A bag post slides and turns inside a guide tube. Its lower end needs a foot that guides it and houses a brake; 450 a year.

Take the post's lower end as zero. The post is a steel tube, 16 outside and 13 bore, with a 4 mm pin crossing both walls at +7. One end of that pin sticks out into a gate cut in the guide's wall. The guide tube's bore is 21. A brake shoe, 9.9 in diameter and 5 long, must press on the bore opposite the gate. Behind it goes a spring 9 in diameter, 12 long as fitted, giving 89 N.

A 50 N pull on the bag hook puts up to about 60 N sideways on the foot. The post is moved by hand, dry, and must not rattle or scratch the bore. Below the post there is ample room.

Dry sliding in a metal tube at low load is work for acetal, and the shape is round, so it is turned from rod.

A plug of 12.8 mm enters the post by 14 mm. The 4 mm hole through it, 7 mm up, takes the post's own pin, so the collar needs no other fixing. Below the post the body widens to 20.8 mm, for 0.2 mm of play in the guide. It is 40 mm long, about twice its diameter, so it does not cock under the sideways load. The chamfered lower edge rides over the gate's edges.

The brake's pocket is 10 mm across, halfway down the body, on the side away from the pin's long end. It is 17 mm deep: 5 mm for the shoe and 12 mm for the spring. Behind the spring 3.9 mm of acetal remains in the middle and 2.6 mm at the pocket's sides, enough to take its 89 N.

CAD program (FreeCAD, mm):

```python
"""Post collar."""

import FreeCAD as App
import Part
from FreeCAD import Vector

X = Vector(1, 0, 0)
LEAD_IN = 0.5
BRAKE_SPRING_FITTED = 12  # 89 N
POST_D = 16
POST_WALL = 1.5
PLUG_L = 14
POST_PIN = (4, 22)
SHOE_D = 10
SHOE_L = 5
GUIDE_BORE = 21
SLIDER_L = 40
SLIDER_PLAY = 0.2


def half_section(*points):
    """Half the section of a turned piece, from (diameter, z) or (diameter, z, chamfer)."""
    corners = []
    for before, (d, z, *edge), after in zip(points[-1:] + points[:-1], points, points[1:] + points[:1]):
        here = Vector(d / 2, 0, z)
        if edge:
            for p in (before, after):
                along = Vector(p[0] / 2, 0, p[1]) - here
                along.normalize()
                corners.append(here + along * edge[0])
        else:
            corners.append(here)
    return Part.Face(Part.makePolygon(corners + corners[:1]))


POST_BORE = POST_D - 2 * POST_WALL
SLIDER_HOLE = Part.makeCylinder(POST_PIN[0] / 2, POST_D, Vector(-POST_D / 2, 0, PLUG_L / 2), X)
SHOE_POCKET = Part.makeCylinder(SHOE_D / 2, SHOE_L + BRAKE_SPRING_FITTED, Vector(-GUIDE_BORE / 2, 0, -SLIDER_L / 2), X)


def make_post_collar():
    d, plug = GUIDE_BORE - SLIDER_PLAY, POST_BORE - SLIDER_PLAY
    section = half_section((0, -SLIDER_L), (d, -SLIDER_L, 1), (d, 0, LEAD_IN), (plug, 0), (plug, PLUG_L, LEAD_IN), (0, PLUG_L))
    collar = section.revolve(Vector(0, 0, 0), Vector(0, 0, 1), 360)
    return collar.cut(SLIDER_HOLE).cut(SHOE_POCKET).removeSplitter()


result = make_post_collar()
Part.show(result)
```
